On our pressure fryer there is an open gap between the top of the front panel and the deck, and greasy steam would get through it to the switchgear. Please design the piece that closes it. Heights are above the floor.

The deck's underside is at 898.5 mm and the panel's top edge at 848 mm. To the left and right, the corner posts have flat lands whose inner edges are 178 mm from the middle; they are flat out to about 195 mm. Your piece goes against the backs of these lands. The panel's back is 1.5 mm in front of that plane. A foam strip, 356 × 12 × 2 mm, sits between panel and your piece, from 830 to 842 mm, and needs firm backing. Nuts 9 mm across stand on the backs of the lands at 803 mm, 187.5 mm from the middle. Behind, there is 60 mm free. It stays in for good and gets wiped with detergent. 1,200 a year.

The piece has to close a gap and stay straight behind a foam strip; it carries nothing else. A folded strip of 1.5 mm 304 stainless does both, laser-cut and bent once, then welded in with the cabinet.

It is 384 mm wide, so it laps each land by 14 mm, enough for spot welds, and stays on the flat part. It runs from the deck's underside at 898.5 mm down to 826 mm. That is 4 mm below the foam, and well above the nuts at 803 mm. The foam is squeezed from 2 to 1.5 mm.

Between the lands the lower edge is free over 356 mm, just where the foam pushes. A 15 mm flange turned backward stiffens it there. The bend has an inner radius of one thickness.

CAD program (FreeCAD, mm):

```python
"""Header. Closes the cabinet above the front panel, and backs its seal.

Y is the height above the floor. Z points forward, from 0 at the backs of the lands."""

import math

import FreeCAD as App
import Part
from FreeCAD import Vector

T = 1.5
DECK_Z = 900
HEADER_W = 384
HEADER_Z = 826


def point(y, z):
    return Vector(-HEADER_W / 2, y, z)


def bend_middle(radius):
    d = radius * math.sqrt(0.5)
    return point(HEADER_Z + 2 * T - d, -2 * T + d)


# The section of a sheet T thick, with a bend of inner radius T
p1 = point(DECK_Z - T, 0)
p2 = point(HEADER_Z + 2 * T, 0)
p3 = point(HEADER_Z, -2 * T)
p4 = point(HEADER_Z, -15)
p5 = point(HEADER_Z + T, -15)
p6 = point(HEADER_Z + T, -2 * T)
p7 = point(HEADER_Z + 2 * T, -T)
p8 = point(DECK_Z - T, -T)

section = Part.Wire([
    Part.LineSegment(p1, p2).toShape(),
    Part.Arc(p2, bend_middle(2 * T), p3).toShape(),
    Part.LineSegment(p3, p4).toShape(),
    Part.LineSegment(p4, p5).toShape(),
    Part.LineSegment(p5, p6).toShape(),
    Part.Arc(p6, bend_middle(T), p7).toShape(),
    Part.LineSegment(p7, p8).toShape(),
    Part.LineSegment(p8, p1).toShape(),
])

result = Part.Face(section).extrude(Vector(HEADER_W, 0, 0))
Part.show(result)
```
